Behind the propeller of a small boat's ducted thruster the hub ends bluntly, and a hand could reach the blades from astern. One part should fair the hub and guard the outlet. z runs aft along the shaft.

What it meets:
- Propeller hub: radius 21 mm, ending at z 41; two screw heads stand out to z 42.7.
- Duct: inside radius about 40 mm, rear face at z 58. Four grooves at 45° to the vertical, 2.8 mm wide, reach radius 41.2 from z 44.5 aft. Four M3 threaded inserts, 4 mm long, lie in line with them at radius 45.5.

What it must do:
- Keep out a 12 mm test finger.
- Take up to 0.5 N m of swirl and 8 N of push from the jet.
- Come off from astern with a hex key, so that the propeller can be changed on the boat.
- Live under water, 0 to 45 °C. 20 a year.

The cone continues the hub's 21 mm radius from z 44.5 and closes over 38 mm. It starts 3.5 mm behind the hub and is hollow and open to the front, so nothing touches the turning screw heads.

Four vanes, 2.4 mm thick, carry it in the duct's grooves with 0.2 mm of play a side. The grooves centre the part, and the tight screws take the swirl: 0.5 N m at 45.5 mm is 11 N, or 3 N an ear, while an M3 screw at 0.25 N m presses its ear down with some 400 N, which holds about 80 N by friction. The screws also hold the part in against the jet's push: 8 N is 2 N a screw. Should the screws slacken, their shanks and the grooves' walls, each with 0.2 mm of play, still keep the part from turning. Each vane ends in a 4 mm thick ear on the duct's rear face, where an M3 × 8 screw fills the insert's 4 mm.

Between cone and duct the gap is about 19 mm, enough for a finger. A thin ring at radius 30 splits it into passages of 8 and 9 mm.

It is printed in PA12 as one piece; a mould for this hollow shape would never pay at twenty a year.

CAD program (build123d, mm):

```python
"""Tail cone. Four screws from astern take it off; the propeller then comes out through the nozzle, with the thruster on the boat."""

from build123d import *

CUT = Mode.SUBTRACT
CLEAR = {2.5: 2.9, 3: 3.4, 4: 4.5, 6: 6.6, 8: 8.5}  # clearance holes
NOZZLE_Z1 = 58
HUB_R = 21
TAIL_Z, TAIL_L, VANE_L, FINGER_RING_R = 44.5, 38, 10, 30
VANE_T = 2.4
VANE_R = 41
TAIL_SCREW_R = 45.5
TAIL_EAR_D = 9
TAIL_EAR_T = 4

front, back, ear = TAIL_Z + 1, TAIL_Z + 1 + VANE_L, NOZZLE_Z1 + TAIL_EAR_T
with BuildPart(mode=Mode.PRIVATE) as vane:
    with BuildSketch(Plane.XZ):
        Polygon((HUB_R - 1.5, front), (VANE_R - 0.8, front), (VANE_R, front + 1.5), (VANE_R, ear), (VANE_R - 5, ear), (VANE_R - 9, back), (HUB_R - 1.5, back), align=None)
    extrude(amount=VANE_T / 2, both=True)
    with BuildSketch(Plane.XY.offset(NOZZLE_Z1)):  # ear
        Polygon((VANE_R - 4, -VANE_T / 2), (TAIL_SCREW_R - 1.5, -4), (TAIL_SCREW_R - 1.5, 4), (VANE_R - 4, VANE_T / 2), align=None)
        with Locations((TAIL_SCREW_R, 0)):
            Circle(TAIL_EAR_D / 2)
            Circle(CLEAR[3] / 2, mode=CUT)
    extrude(amount=TAIL_EAR_T)
with BuildPart() as tail:
    with BuildSketch(Plane.XZ):  # cone, open to the front
        with BuildLine():
            for r, length in ((HUB_R, TAIL_L), (HUB_R - 2, TAIL_L - 4)):
                Spline((r, TAIL_Z), (0, TAIL_Z + length), tangents=((0, 1), (-1, 0.7)))
            Line((HUB_R, TAIL_Z), (HUB_R - 2, TAIL_Z))
            Line((0, TAIL_Z + TAIL_L), (0, TAIL_Z + TAIL_L - 4))
        make_face()
    revolve(axis=Axis.Z)
    with BuildSketch(Plane.XZ):  # keeps a finger out of the outlet
        with Locations((FINGER_RING_R, (front + back) / 2)):
            RectangleRounded(1.8, VANE_L - 2, 0.6)
    revolve(axis=Axis.Z)
    with PolarLocations(0, 4, 45):
        add(vane.part)

result = tail.part
```
